Inside a robot's elbow and forearm, a wire bundle about 10 mm thick must be tied down so that its plugs never feel the pull of the moving loop. We want one bracket for both places, 2,000 a year.

Take the axis of its single M5 screw and the milled pad under it as datum. In the forearm the bundle runs parallel to the screw, its centre 28 mm to one side, and is held 15 to 30 mm below the pad's level. The boss under the pad ends 10 mm from the screw axis on that side, and the pad reaches only 9 mm across it. In the elbow the bundle crosses square to the screw, its centre 20 mm to the side and 41 mm above the pad.

Allow for a 30 N pull, a cable tie up to 5 mm wide, and insulation that must not be cut. The space is closed and dry.

An angle does both jobs. With its leg up it carries the elbow's bundle across its end; turned over, the leg hangs down past the boss in the forearm.

The leg's inner face is 19 mm from the screw axis, so it clears the boss by 9 mm. Its outer face, at 21 mm, comes within 2 mm of the forearm's bundle. A 6 mm hole, 20 mm up the 34 mm leg, takes the tie and keeps it from sliding off.

It is 2 mm S355MC sheet, bought pickled because zinc doesn't hold on mill scale, laser-cut and bent once to an inner radius of 2 mm, so it needs no press tool. The leg is 12 mm wide. A 30 N pull at the hole gives 30 × 20 / 8 = 75 MPa at the bend. But the elbow's bundle sits 41 mm up, and the same pull across the leg there gives 30 × 41 / 8 = 154 MPa. Plain DC01 may yield from 140 MPa, so the leg could stay bent. S355MC yields at 355 MPa, over twice the load, and takes the same bend. The foot is 16 mm wide, which keeps it on the narrow pad, with a 5.5 mm hole for the screw.

Tumbling takes the sharp edge off the cut sheet where wires touch it, and zinc plating follows.

CAD program (build123d, mm):

```python
"""Tie bracket."""

import math
from typing import NamedTuple
from build123d import *

WAYS = {"+X": (1, 0, 0), "-X": (-1, 0, 0), "+Y": (0, 1, 0), "-Y": (0, -1, 0), "+Z": (0, 0, 1), "-Z": (0, 0, -1)}


def facing(way, x=0, y=0, z=0):
    """The plane through a point that looks that way. On "-Y" its axes are x and z, on "+X" y and z."""
    return Plane((x, y, z), WAYS["+Y" if "X" in way else "+X"], WAYS[way])


def corners(u0, u1, v0, v1, r):
    """A rounded rectangle, as the circles (u, v, r) of its corners."""
    return [(u1 - r, v0 + r, r), (u1 - r, v1 - r, r), (u0 + r, v1 - r, r), (u0 + r, v0 + r, r)]


TAP_DRILL = {3: 2.5, 4: 3.3, 5: 4.2, 6: 5, 8: 6.8, 10: 8.5, 12: 10.2, 16: 14, 32: 30.5}
REAMER_GAP = 0.6  # a blind hole is drilled so much deeper than it is reamed


class Flat(NamedTuple):
    """A milled face: all that stands above the plane inside an outline. rim: metal stands only so far in from it."""
    face: Plane
    circles: list
    stock: float = 6
    rim: float = 0


class Bore(NamedTuple):
    """A round seat sunk into the plane. cored: the diameter that is open before; lead: its chamfer; island: a boss left standing in it."""
    face: Plane
    d: float
    depth: float
    cored: float = 0
    lead: float = 0.8
    island: float = 0


class Drilled(NamedTuple):
    """A hole sunk into the plane: "blind", "through", "flat" bottomed, "coned" by the drill's point, "reamed", or "bored" to a flat shoulder. thread: how deep it is tapped."""
    face: Plane
    d: float
    depth: float
    kind: str = "blind"
    thread: float = 0


class Keyseat(NamedTuple):
    """A slot with round ends, sunk into the plane along its y."""
    face: Plane
    length: float
    width: float
    depth: float

    def circles(self):
        return [(0, way * (self.length - self.width) / 2, self.width / 2) for way in (1, -1)]


class Leg(NamedTuple):
    """A flange bent up from a sheet's edge, which lies at out along the heading. span: along the edge; holes: (along, height, d)."""
    heading: int
    out: float
    span: tuple
    height: float
    holes: list = []


class Sheet(NamedTuple):
    """A piece of sheet on z = 0: thickness, outline, holes (u, v, d), windows, legs and the inner radius of their bends in thicknesses."""
    t: float
    circles: list
    holes: list = []
    windows: list = []
    legs: list = []
    bend: float = 1


# Of S355MC: the pull of the elbow's bundle, above the leg's end, could bend DC01
TIE_BRACKET = Sheet(2, corners(-8, 17, -8, 8, 2), [(0, 0, 5.5)], legs=[Leg(0, 17, (-6, 6), 34, [(0, 20, 6)])])


def outline(circles, inset=0.0):
    """A face drawn like a belt round circles (u, v, r), anticlockwise; a negative radius is a hollow corner."""
    circles = [(u, v, r - inset) for u, v, r in circles]
    pairs = list(zip(circles, circles[1:] + circles[:1]))
    out = [math.atan2(b[1] - a[1], b[0] - a[0]) - math.acos((a[2] - b[2]) / math.dist(a[:2], b[:2])) for a, b in pairs]
    on = lambda c, t: (c[0] + c[2] * math.cos(t), c[1] + c[2] * math.sin(t))
    edges = []
    for k, (a, b) in enumerate(pairs):
        turn = (out[k] - out[k - 1]) % math.copysign(math.tau, a[2])
        edges += [Edge.make_three_point_arc(on(a, out[k - 1]), on(a, out[k - 1] + turn / 2), on(a, out[k])), Edge.make_line(on(a, out[k]), on(b, out[k]))]
    return Face(Wire(edges))


def prism(plane, circles, low, high, inset=0.0, edge=0):
    """The outline between two heights above the plane, without draft; edge rounds both ends."""
    solid = Solid.extrude(Pos(0, 0, low) * outline(circles, inset), (0, 0, high - low))
    return plane * (solid.fillet(edge, solid.edges().filter_by(Plane.XY)) if edge else solid)


def turned(plane, profile):
    """A body of revolution about the plane's normal, from points (radius, height) or (radius, height, fillet)."""
    face = Face(Wire.make_polygon([p[:2] for p in profile]))
    for r, h, *blend in profile:
        if blend:
            face = face.fillet_2d(blend[0], [face.vertices().sort_by_distance((r, h))[0]])
    return plane * Solid.revolve(Plane.XZ * face, 360, Axis.Z)


def rod(plane, d, low, high):
    return Solid.make_cylinder(d / 2, high - low, plane.offset(low))


def cutter(cut):
    """The metal that one feature takes away."""
    if isinstance(cut, Flat):
        return prism(cut.face, cut.circles, 0, cut.stock + 0.5)
    if isinstance(cut, Keyseat):
        return prism(cut.face, cut.circles(), -cut.depth, 0.5)
    r = cut.d / 2
    if isinstance(cut, Bore):
        mouth = [(r, -cut.lead), (r + cut.lead, 0)] if cut.lead else [(r, 0)]
        return turned(cut.face, [(cut.island / 2, 0), (cut.island / 2, -cut.depth), (r, -cut.depth), *mouth])
    if 0 < cut.thread < cut.depth:
        core = TAP_DRILL[cut.d] / 2
        return turned(cut.face, [(0, 0), (0, -cut.depth), (core, -cut.depth), (core, -cut.thread), (r, -cut.thread), (r, 0)])
    if cut.kind == "reamed":
        floor = -cut.depth - REAMER_GAP
        return turned(cut.face, [(0, 0), (0, floor - 0.36 * r), (r - 0.12, floor), (r - 0.12, -cut.depth), (r, -cut.depth), (r, 0)])
    if cut.kind == "coned":
        return turned(cut.face, [(0, 0), (0, -cut.depth - 0.6 * r), (r, -cut.depth), (r, 0)])
    return rod(cut.face, cut.d, -cut.depth, 0)


def machine(cuts):
    """Faces and seats, then holes, in the part that is being built."""
    for cut in cuts:
        if not isinstance(cut, Drilled):
            add(cutter(cut), mode=Mode.SUBTRACT)
    if holes := [cutter(cut) for cut in cuts if isinstance(cut, Drilled)]:
        add(holes, mode=Mode.SUBTRACT)


sheet = TIE_BRACKET
cuts = ()

t, r = sheet.t, sheet.bend * sheet.t
with BuildPart() as piece:
    with BuildSketch():
        add(outline(sheet.circles))
        for window in sheet.windows:
            add(outline(window), mode=Mode.SUBTRACT)
        for u, v, d in sheet.holes:
            with Locations((u, v)):
                Circle(d / 2, mode=Mode.SUBTRACT)
    extrude(amount=t)
    for leg in sheet.legs:
        edge = Rot(0, 0, leg.heading) * Pos(leg.out, leg.span[0], 0)
        width = leg.span[1] - leg.span[0]
        add(edge * Solid.revolve(Face(Wire.make_polygon([(0, 0, 0), (0, width, 0), (0, width, t), (0, 0, t)])), 90, Axis((0, 0, r + t), (0, -1, 0))))
        add(edge * Solid.make_box(t, width, leg.height - r - t, Plane((r, 0, r + t))))
        for along, height, d in leg.holes:
            add(edge * rod(facing("+X", 0, along - leg.span[0], height), d, 0, r + 2 * t), mode=Mode.SUBTRACT)
    machine(cuts)

result = piece.part
```
